Please design the pressure body of a small air cylinder, 20,000 a year.
- A piston runs in its 25 H9 bore. The piston is 9 mm long, travels 25.3 mm and stops on cap faces 2.6 mm inside each end. Its lips are 25.6 mm free.
- A cap closes each end with a 24.95 mm spigot. The spigot's O-ring, 25.6 mm when fitted, lies in a groove that starts 1.1 mm in.
- Four M8 x 1 screws per end, on a 26 mm square, enter 9.9 mm. M4 screws must also pass right through on these axes.
- The outline continues the caps': 40 mm square, R7, with a strip 19 mm wide and 1.5 mm proud on one side.
- The other three sides take magnetic switches in T-slots: mouth 5.4, inside 6.5, depth 4.8, lips 1.6 mm.

Working pressure is 10 bar, proof 15 bar, at -20 to +80 °C.

The section is constant from end to end, so 6063-T6 is extruded with slots, strip and corner channels in place; only ends, bore and screw holes are cut. Aluminium also lets a piston magnet act on the switches.

The length follows from the stack: 25.3 + 9 + 2 × 2.6 = 39.5 mm. Each bore end has a 20° lead-in, 1.1 mm long. It opens to 25.8 mm, so the 25.6 mm lips and O-rings enter without being cut, and it ends where the O-ring's groove begins.

The corner channels are 7 mm, the core of M8 x 1, and clear an M4 screw. They are tapped 12 mm deep from each end, beyond the 9.9 mm that the screws use. Between thread and bore, 1.9 mm of wall remains. Taken all round, it sees 1.5 × 25 / (2 × 1.9) = 10 MPa at proof. The bore is honed, hard anodised and polished for the sliding lips.

The model, in CadQuery:

```python
"""Barrel."""

import math
import cadquery as cq

BORE = 25
STROKE = 25
BODY = 40
CORNER_R = 7
BAND_W = 19
BAND_ROOT_W = 19.8
BAND_H = 1.5
BAND_R = 0.6
DIE_R = 0.4
SLOT_MOUTH = 5.4  # T-slot for type 8 proximity switches
SLOT_W = 6.5
SLOT_LIP = 1.6
SLOT_DEPTH = 4.8
SLOT_MOUTH_R, SLOT_LIP_R = 0.7, 0.25
SLOT_SIDES = (0, 90, 180)
SQUARE = 26  # UNITOP mounting pattern of the 25 mm bore
EDGE = 0.25
BAND_Y = -(BODY / 2 + BAND_H)
CORNERS = [(x * SQUARE / 2, y * SQUARE / 2) for x, y in ((1, 1), (-1, 1), (-1, -1), (1, -1))]
M8 = 8
M8_CORE = 7
BARREL_L = 14.5 + STROKE
BORE_LEAD, BORE_LEAD_ANGLE = 1.1, 20  # ISO 3601-2 lead-in; its mouth is wider than the lips and the O-rings
CHANNEL_TAP = 12
CHANNEL_SINK = 8.4


def body_outline():
    """The rounded square with the raised strip on its -Y side."""
    half = BODY / 2
    points = [
        (-half, half),
        (-half, -half),
        (-BAND_ROOT_W / 2, -half),
        (-BAND_W / 2, BAND_Y),
        (BAND_W / 2, BAND_Y),
        (BAND_ROOT_W / 2, -half),
        (half, -half),
        (half, half),
    ]
    roots = cq.selectors.BoxSelector((-BAND_ROOT_W / 2 - 0.1, -half - 0.1, -1), (BAND_ROOT_W / 2 + 0.1, -half + 0.1, 1))
    return (
        cq.Sketch()
        .polygon(points + points[:1])
        .vertices("<X or >X")
        .fillet(CORNER_R)
        .reset()
        .vertices("<Y")
        .fillet(BAND_R)
        .reset()
        .vertices(roots)
        .fillet(DIE_R)
        .reset()
    )


def sensor_slot():
    """The T-slot on the +X side, with rounded lips."""
    face, under_lip = BODY / 2, BODY / 2 - SLOT_LIP
    side = [(face - SLOT_DEPTH, SLOT_W / 2), (under_lip, SLOT_W / 2), (under_lip, SLOT_MOUTH / 2), (face, SLOT_MOUTH / 2), (face, SLOT_W), (face + 1, SLOT_W)]
    points = [(x, -y) for x, y in side] + side[::-1]
    mouth = cq.selectors.BoxSelector((face - 0.1, -SLOT_W / 2, -1), (face + 0.1, SLOT_W / 2, 1))
    lips = cq.selectors.BoxSelector((under_lip - 0.1, -SLOT_W, -1), (under_lip + 0.1, SLOT_W, 1))
    return (
        cq.Sketch()
        .polygon(points + points[:1])
        .vertices("<X")
        .fillet(DIE_R)
        .reset()
        .vertices(mouth)
        .fillet(SLOT_MOUTH_R)
        .reset()
        .vertices(lips)
        .fillet(SLOT_LIP_R)
        .reset()
    )


barrel = (
    cq.Workplane("XY")
    .placeSketch(body_outline())
    .extrude(BARREL_L)
    .faces("<Z or >Z")
    .edges()
    .chamfer(EDGE)
)

slot = cq.Workplane("XY").placeSketch(sensor_slot()).extrude(BARREL_L)
for angle in SLOT_SIDES:
    barrel = barrel.cut(slot.rotate((0, 0, 0), (0, 0, 1), angle))

lead = BORE_LEAD * math.tan(math.radians(BORE_LEAD_ANGLE))
r = BORE / 2
bore = (
    cq.Workplane("XZ")
    .polyline([(0, 0), (r + lead, 0), (r, BORE_LEAD), (r, BARREL_L - BORE_LEAD), (r + lead, BARREL_L), (0, BARREL_L)])
    .close()
    .revolve(360, (0, 0, 0), (0, 1, 0))
)
barrel = barrel.cut(bore)

# Corner channels, open for through screws and tapped from both ends
barrel = (
    barrel.faces(">Z")
    .workplane(origin=(0, 0, 0))
    .pushPoints(CORNERS)
    .hole(M8_CORE)
)
for end in (">Z", "<Z"):
    barrel = (
        barrel.faces(end)
        .workplane(origin=(0, 0, 0))
        .pushPoints(CORNERS)
        .cskHole(M8, CHANNEL_SINK, 90, depth=CHANNEL_TAP)
    )

result = barrel
```
